Two plates form the base of an indoor robot, and a wheel arm swings on a pin between them. This part holds one end of that pin and ties the plates together.

- Datum: the lower plate's top face. The upper plate's underside lies 173 mm above it.
- Each plate is held by one M6 screw through its 4 mm thickness, on the part's axis.
- The pin is 11.85 mm in diameter, level, and crosses the axis 76 mm above the datum. Its end clips can be placed to suit.
- On the arm's side, a bearing flange runs in a plane 11.3 mm from the axis. The part needs a flat face there.
- Load from the pin: 290 N down, and 126 N fore and aft across the pin when the wheel drives at its peak.
- 80 a year.

A hexagon bar gives the flat face for the bearing flange without any milling, so I saw it from 6061-T6 bar, face it to 173 mm and tap M6 at both ends, 15 mm deep.

The pin's hole decides the size. It is reamed 12 mm across two flats. On a bar 22 mm across flats each flat is 12.7 mm wide, so the hole's mouth just stays within it. On a 20 mm bar the flat is 11.5 mm, and the drill would break over the corners. The 22 mm bar also puts its face 11 mm from the axis, 0.3 mm clear of the flange.

Strength is no issue. Fore and aft, 126 N at that height bends the bar with 126 x 76 x 97 / 173 = 5,370 N mm. Across the hole about 860 mm³ of section modulus is left, which makes 6.2 MPa.

CAD program (CadQuery, mm):

```python
"""Pivot post. The pin's hole runs along y, across its flats."""

import math

import cadquery as cq

SLOT_LOW = 225
PLATE = 4
TOP_PLATE_Z = SLOT_LOW - PLATE
FLOOR_Z = 44
FLOOR_TOP = FLOOR_Z + PLATE
WHEEL_D = 170
AXLE_FLATS = 14
AXLE_Z = WHEEL_D / 2
CARRIER = (36, 46, 24)
CAP = (*CARRIER[:2], 8)
CAP_Z = AXLE_Z + AXLE_FLATS / 2
BRIDGE_Z = CAP_Z + CAP[2]
ROCKER = 12
ROCKER_TOP = BRIDGE_Z + ROCKER
PIVOT_D = 12
PIVOT_BLOCK = (78, 40, 24)
PIVOT_Z = ROCKER_TOP + PIVOT_BLOCK[2] / 2
POST_FLATS = 22
END_TAP = 15
PITCHES = {2: 0.4, 3: 0.5, 4: 0.7, 5: 0.8, 6: 1, 8: 1.25}


def drilled(d, depth):
    """A blind hole that ends in the drill's point."""
    return (
        cq.Workplane("XZ")
        .polyline([(0, 0), (d / 2, 0), (d / 2, depth), (0, depth + 0.3 * d)])
        .close()
        .revolve(360, (0, 0), (0, 1))
    )


def tapped(d, depth):
    """A blind thread; the drill goes three pitches deeper."""
    drill = drilled(round(d - PITCHES[d], 1), depth + 3 * PITCHES[d])
    return drill.union(cq.Workplane("XY").circle(d / 2).extrude(depth))


def tie_bar(across):
    """A hexagon bar from the floor plate to the top plate."""
    high = TOP_PLATE_Z - FLOOR_TOP
    thread = tapped(6, END_TAP)
    return (
        cq.Workplane("XY")
        .polygon(6, across / math.cos(math.pi / 6))
        .extrude(high)
        .cut(thread)
        .cut(thread.mirror("XY", (0, 0, high / 2)))
    )


pivot_hole = (
    cq.Workplane("XZ", origin=(0, 0, PIVOT_Z - FLOOR_TOP))
    .circle(PIVOT_D / 2)
    .extrude(POST_FLATS / 2, both=True)
)
post = tie_bar(POST_FLATS).cut(pivot_hole)

result = post
```
